Background: a small table carries the bottle conveyor of a packing machine. Each of its four legs needs a foot on the machine's deck.

- The leg is a 40 mm square tube of 304 stainless steel with a 3 mm wall, and stands on the middle of the foot.
- The deck is flat, with two M6 threads in line, 36 mm either side of the leg's centre.
- A driver must reach the screws from above with the leg in place.
- Each foot takes about 300 N down. When the pusher works, it can see 220 N of lift.
- Product drips here, and the deck is wiped daily.
- 160 feet a year.

A flat plate is enough, and 304 matches the leg for welding and for the wet deck. It is laser-cut with its holes, so nothing is left to drill.

The plate is 46 mm wide, which leaves a 3 mm step on each side of the tube for the weld. It is 96 mm long: the screws sit 16 mm outside the leg, with about 11 mm between the tube and the screw's head, and about 9 mm of plate beyond each hole.

Under lift, each screw pulls 110 N at 16 mm from the leg. On a 6.35 mm plate that is 1,760 / 309 mm³, or about 6 N/mm². The thickness mainly keeps the foot flat when the leg is welded. The corners are rounded to 5 mm for the wiping cloth.

CAD program (FreeCAD, mm):

```python
"""Table foot."""

import FreeCAD as App
import Part
from FreeCAD import Vector

X, Y, Z = Vector(1, 0, 0), Vector(0, 1, 0), Vector(0, 0, 1)
SIDES = (-1, 1)


def around(middle, size):
    return middle - size / 2, middle + size / 2


T6 = 6.35
CLEAR = {4: 4.5, 5: 5.5, 6: 6.6, 8: 9, 10: 11}
LEG = 40


def holes(shape, d, points, along, depth):
    return shape.cut([Part.makeCylinder(d / 2, depth, Vector(*p), along) for p in points])


def slab(x, y, z, r):
    """A box with its upright corners rounded."""
    box = Part.makeBox(x[1] - x[0], y[1] - y[0], z[1] - z[0], Vector(x[0], y[0], z[0]))
    upright = [e for e in box.Edges if e.BoundBox.ZLength > (z[1] - z[0]) / 2]
    return box.makeFillet(r, upright)


part = slab(around(0, LEG + 6), around(0, 96), (0, T6), 5)
part = holes(part, CLEAR[6], [(0, s * 36, 0) for s in SIDES], Z, T6)

result = part
Part.show(result)
```
